A still plate is wanted between two spinning disks of a hard drive, to calm the air that they drag round. The 65 mm disks turn at 10,500 rpm with 2.0 mm between their faces, and in a shock may bend about 0.3 mm towards the plate. Seen from the spindle axis, the chamber wall is at radius 33, and the sector from 228° through 0° to 28° belongs to the arms and their ramp. Three M1.6 screws stand at radius 36.1, 36.1 and 35.3, at 37.5°, 125.5° and 220.5°, in recesses where the wall is open towards the disks. Their seats lie 0.5 mm above the lower disk. Two plates are stacked 2.8 mm apart on the same screws, each through steel bushes 2.6 mm across and 2.8 long. The drive is sealed, warm inside, and must stay free of dust. We need 4,000,000 a year.

With 2.0 mm between the disks, a plate of 1.0 mm in the middle leaves 0.5 on each side, more than the 0.3 that a disk may bend. It has to stay flat at that gap, so I mould it in PPS with 40 % glass fibre, which is stiff and keeps its size when warm.

The plate covers 200°, from 28° to 228°, and so leaves the arms' sector open. It reaches from radius 23 to 32.6, where the air moves fastest, and stops 0.4 short of the wall.

Three short bridges lead out to bosses of 4.3 mm. Each is moulded round its bush, with 0.85 mm of plastic about it, and is as high as the bush, 2.8 mm. The screws therefore clamp steel on steel, and the plastic can't creep and loosen them.

The underside is one plane, bosses included, which gives the mould a flat parting.

The model, in FreeCAD:

```python
"""Separator."""

import FreeCAD as App
import Part
from FreeCAD import Vector

DISK_PITCH = 2.8
SEPARATOR_T, SEPARATOR_RS, SEPARATOR_ARC, SEPARATOR_BOSS_D = 1, (23, 32.6), (28, 228), 4.3
SEPARATOR_SCREWS = [(36.1, 37.5), (36.1, 125.5), (35.3, 220.5)]  # radius and angle about the spindle
BUSH_D, BUSH_H = 2.6, DISK_PITCH  # steel bushes, moulded into the bosses so that the screws clamp steel

ORIGIN, Z = Vector(0, 0, 0), Vector(0, 0, 1)


def sector(radii, start, end):
    inner, outer = radii
    wedge = Part.makeCylinder(outer, SEPARATOR_T, ORIGIN, Z, end - start)
    return wedge.rotated(ORIGIN, Z, start).cut(Part.makeCylinder(inner, SEPARATOR_T))


separator = sector(SEPARATOR_RS, *SEPARATOR_ARC)
for r, angle in SEPARATOR_SCREWS:
    width = SEPARATOR_BOSS_D - 0.6
    lug = Part.makeBox(4, width, SEPARATOR_T, Vector(r - 4, -width / 2, 0))
    lug = lug.fuse(Part.makeCylinder(SEPARATOR_BOSS_D / 2, BUSH_H, Vector(r, 0, 0)))
    lug = lug.cut(Part.makeCylinder(BUSH_D / 2, BUSH_H, Vector(r, 0, 0)))
    separator = separator.fuse(lug.rotated(ORIGIN, Z, angle))

result = separator.removeSplitter()
Part.show(result)
```
